A crane-type runway is a box girder bolted together from two lengths. We need the end plate of the front length.

- The box is 300 wide and 280 high, with 20 mm flanges and 10 mm webs. Sizes run from its middle, across and up.
- The mating plate is 20 mm thick. It has four 22 mm holes for M20 x 45 bolts at (±100, ±80), and two 12 mm dowels at (±105, 0). The bolts come from its side, through a hand hole of 125 x 190 mm in one web. Behind our plate there is only one such hole too.
- Four cables up to 20 mm thick pass through side by side, 90 mm across, 30 mm below the middle. A fifth passes 40 mm above it.
- Loads: 34 kN m of bending, with the underside in tension, and 20 kN of shear.
- The rail on top must run on without a step.
- A gear rack is bedded on the inner web, 60 to 96 mm above the middle, and runs on across the joint. Its pinion passes 7 mm from the web, so nothing may stand out on that side.
- Four pieces a year.

Nuts behind this plate would have to be held through a single hand hole, so it carries the threads itself. It is laser-cut from 20 mm S355. An M20 x 45 bolt passes the mating plate's 20 mm and fills the full 20 mm of thread here.

The moment acts between the lower bolts and the top flange, 210 mm apart: 34 / 0.21 = 162 kN, or 81 kN a bolt. Two dowels take the shear, 20,000 N over 226 mm², or 88 MPa. They also set the height of the joint, so their holes are reamed through both plates together, after welding.

The cables share one round opening of 140 mm in the middle. It leaves 29 mm of steel beside each dowel. The plate stands 8 mm proud of the box on its outer side, as a ledge for the weld, and has two notches 6 mm deep in its inner edge. There a ledge would foul the rack and its pinion, so the weld lies in the notches, flush with the web.

The part in CadQuery (millimetres):

```python
"""Front splice plate."""

import cadquery as cq


def row(count, pitch, centre=0):
    return [centre + (k - (count - 1) / 2) * pitch for k in range(count)]


def grid(across, up, centre=(0, 0)):
    return [(u, v) for u in row(2, across, centre[0]) for v in row(2, up, centre[1])]


def span(u0, u1, v0, v1):
    return [(u0, v0), (u1, v0), (u1, v1), (u0, v1)]


CABLE_WAY = 140
RUNWAY_W = 300
RUNWAY_H = 280
SPLICE_T = 20
SPLICE_BOLTS = grid(200, 160)
SPLICE_DOWELS = [(y, 0) for y in row(2, 210)]
SPLICE_PROUD = 8
SPLICE_NOTCHES = ((-115, -10), (25, 115))  # in the inner edge: from, to
SPLICE_NOTCH = 6  # deep
DOWEL = (12, 40)

hole = 20

edge = -RUNWAY_W / 2
notches = [
    corner
    for low, high in SPLICE_NOTCHES[::-1]
    for corner in ((edge, high), (edge + SPLICE_NOTCH, high), (edge + SPLICE_NOTCH, low), (edge, low))
]

result = (
    cq.Workplane("XY")
    .polyline(span(edge, SPLICE_PROUD - edge, -RUNWAY_H / 2, RUNWAY_H / 2) + notches)
    .close()
    .pushPoints(SPLICE_BOLTS)
    .circle(hole / 2)
    .pushPoints(SPLICE_DOWELS)
    .circle(DOWEL[0] / 2)
    .pushPoints([(0, 0)])
    .circle(CABLE_WAY / 2)
    .extrude(SPLICE_T / 2, both=True)
)
```
